- Role: floor of the air cylinder on a vacuum valve, and guide for its stem.
- Datum: underside, on the stem's axis; z up.
- Below: four neck posts with 5.5 mm holes at (±41.5, ±10). A bellows tube, 34.9 mm across, rises to z 59.5.
- Stem: 14 mm, stroke 49.2 mm; bush 18 mm outside, 19 long.
- Barrel: stands at z 14, 75 mm bore, tie rods at (±36.5, ±36.5). A 3 mm air way opens in its bore at z 86.5, to feed the piston's underside.
- Indicator rod: 6 mm, at x −28, down to z 22; bush 9 mm outside, 5 long. Its 4 mm side pin leaves toward −x and travels from z 26 to 75.2, in open air.
- Piston: shut, its underside is at z 89.3. Two M6 stop screws, 2 mm proud, land at (0, ±28) with up to 3.1 kN.
- Air 7 bar; 80 °C. Space along y: 100 mm.
- 400 a year.

The side pin needs an open slot, while the space under the piston must hold air. So the seals of barrel and rod sit above the slot, which ends at z 78. The barrel's seal groove starts at 80.3 and the rod's gland at 79.8.

The part is 6061-T6, with boss and hollow turned and the plate milled.

- The boss is 74.8 mm across and rises to z 87.3, where the stop screws land. Each tip presses 1,550 N / 18 mm² = 86 MPa, well within the alloy's yield.
- Its top 2.5 mm is stepped to 72 mm. Without the step, most of the air way would face the boss across a 0.1 mm gap.
- A hollow 37 mm wide and 61 mm deep takes the bellows tube with about 1 mm round it.
- The plate is 14 mm thick and tapped M6 for the tie rods. Its M5 screw heads are sunk 7 mm because the barrel stands over them.
- A 3.5 mm side hole reaches the hollow for leak checks.

The model, in FreeCAD:

```python
"""Base."""

import FreeCAD as App
import Part
from FreeCAD import Vector
from math import acos, atan2, cos, degrees, dist, radians, sin, sqrt

BODY_TOP = 535
GASKET_T = 1.21
BONNET_T = 17
BONNET_Z, DRIVE_X = BODY_TOP + GASKET_T, 40
NECK_H = 26
FOOT_SCREWS = [(x, y) for x in (-41.5, 41.5) for y in (-10, 10)]
FOOT_SINK = 7
NECK_Z = BONNET_Z + BONNET_T
STEM_D = 14
PIVOT, LEVER_L, CRANK_L, CRANK_ANGLE, LONG_LINK, SHORT_LINK = (75, 521), 176, 39, 39, 110.2, 42
LEVER_OPEN, PAST_CENTRE = 179.5, 3
GATE_Z = 223
LUG_Z = 128
BASE_L, BASE_W, BASE_R, BASE_T, VENT_D = 99, 86, 13, 14, 3.5
CYL_H = 145.5
TIES = [(x, y) for x in (-36.5, 36.5) for y in (-36.5, 36.5)]
CYL_BORE = 75
COVER_PAD = 6
PISTON_T = 15
BOSS_STEP = (72, 2.5)
LOCK_TIP = 2
GUIDE_BUSH, ROD_BUSH = (STEM_D, 18, 19, 21, 1), (6, 9, 5, 11, 1)  # bore, outside, length, collar, its height
GUIDE_GLAND, ROD_GLAND, HOLLOW_D, HOLLOW_H, ROD_HOLE_DEEP = 3.4, 2.5, 37, 61, 68
BASE_Z = NECK_Z + NECK_H
CYL_Z = BASE_Z + BASE_T
COVER_Z = CYL_Z + CYL_H
ROD_D = 6
ROD_X = 28
DRIVER_D = 4
DRIVER_Z = 12
SLOT_W = 6
SLOT_SPARE = 0.8


def polar(centre, radius, angle):
    return centre[0] + radius * cos(radians(angle)), centre[1] + radius * sin(radians(angle))


def heading(a, b):
    return degrees(atan2(b[1] - a[1], b[0] - a[0]))


def lever_angle(gate_z):
    """The lever's direction when the carriage's middle stands at that height."""
    lug = (0, gate_z + LUG_Z)
    span = dist(PIVOT, lug)
    return heading(PIVOT, lug) % 360 - degrees(acos((LEVER_L**2 + span**2 - LONG_LINK**2) / (2 * LEVER_L * span)))


def linkage(angle):
    """The pins (x, z) at the stem's eye, the crank, the lever's tip and the carriage's lug."""
    crank, tip = polar(PIVOT, CRANK_L, angle - CRANK_ANGLE), polar(PIVOT, LEVER_L, angle)
    eye = DRIVE_X, crank[1] + sqrt(SHORT_LINK**2 - (crank[0] - DRIVE_X) ** 2)
    return eye, crank, tip, (0, tip[1] - sqrt(LONG_LINK**2 - tip[0] ** 2))


DEAD_CENTRE = 180 + degrees(acos(PIVOT[0] / (LEVER_L + LONG_LINK)))
LEVER_NOW, LEVER_SHUT = lever_angle(GATE_Z), DEAD_CENTRE + PAST_CENTRE
EYE = linkage(LEVER_NOW)[0]
TO_OPEN, TO_SHUT = (linkage(a)[0][1] - EYE[1] for a in (LEVER_OPEN, LEVER_SHUT))
STROKE = TO_OPEN - TO_SHUT
PISTON_Z = COVER_Z - COVER_PAD - PISTON_T - TO_OPEN
BOSS_TOP = PISTON_Z + TO_SHUT - LOCK_TIP - BASE_Z
BOSS_GROOVE = (71, BOSS_TOP - 7, 3.4)
SLOT_L = STROKE + DRIVER_D + 2 * SLOT_SPARE


def turned(*points):
    """Revolves a half section of (radius, z) points about z."""
    section = [Vector(x, 0, z) for x, z in points]
    face = Part.Face(Part.makePolygon(section + section[:1]))
    return face.revolve(Vector(0, 0, 0), Vector(0, 0, 1), 360)


def groove(radius, root_d, start, width):
    """The points of a seal groove in a rising half section."""
    return (radius, start), (root_d / 2, start), (root_d / 2, start + width), (radius, start + width)


def counterbore(x, y, top, radius, sink_radius, sink, depth):
    """A stepped hole's body, going down from top."""
    hole = Part.makeCylinder(radius, depth, Vector(x, y, top - depth))
    return hole.fuse(Part.makeCylinder(sink_radius, sink, Vector(x, y, top - sink)))


r, slot_z, step_r, step_z = CYL_BORE / 2 - 0.1, BASE_T + DRIVER_Z + STROKE / 2, BOSS_STEP[0] / 2, BOSS_TOP - BOSS_STEP[1]

base = Part.makeBox(BASE_L, BASE_W, BASE_T, Vector(-BASE_L / 2, -BASE_W / 2, 0))
base = base.makeFillet(BASE_R, [e for e in base.Edges if e.BoundBox.ZLength > BASE_T / 2])
boss = turned((0, BASE_T), (r, BASE_T), *groove(r, *BOSS_GROOVE), (r, step_z), (step_r, step_z), (step_r, BOSS_TOP), (0, BOSS_TOP))
base = base.fuse(boss).removeSplitter()

base = base.cut(Part.makeCylinder(HOLLOW_D / 2, HOLLOW_H))
base = base.cut(counterbore(0, 0, BOSS_TOP, STEM_D / 2 + 0.25, GUIDE_BUSH[1] / 2, GUIDE_BUSH[2] + GUIDE_GLAND, BOSS_TOP))
base = base.cut(counterbore(-ROD_X, 0, BOSS_TOP, ROD_D / 2 + 0.25, ROD_BUSH[1] / 2, ROD_BUSH[2] + ROD_GLAND, ROD_HOLE_DEEP))

# way out for the driving pin
w = SLOT_W / 2
low, high = slot_z - SLOT_L / 2 + w, slot_z + SLOT_L / 2 - w
a, b = Vector(-ROD_X, -w, low), Vector(-ROD_X, w, low)
c, d = Vector(-ROD_X, w, high), Vector(-ROD_X, -w, high)
slot = Part.Wire([
    Part.Arc(a, Vector(-ROD_X, 0, low - w), b).toShape(),
    Part.LineSegment(b, c).toShape(),
    Part.Arc(c, Vector(-ROD_X, 0, high + w), d).toShape(),
    Part.LineSegment(d, a).toShape(),
])
base = base.cut(Part.Face(slot).extrude(Vector(-r, 0, 0)))

for x, y in FOOT_SCREWS:
    base = base.cut(counterbore(x, y, BASE_T, 2.75, 4.75, FOOT_SINK, BASE_T))
for x, y in TIES:  # M6
    base = base.cut(Part.makeCylinder(3, BASE_T, Vector(x, y, 0)))
# vents the bellows; leak-check hole
base = base.cut(Part.makeCylinder(VENT_D / 2, BASE_W / 2, Vector(0, -BASE_W / 2, BASE_T / 2), Vector(0, 1, 0)))

result = base.removeSplitter()
Part.show(result)
```
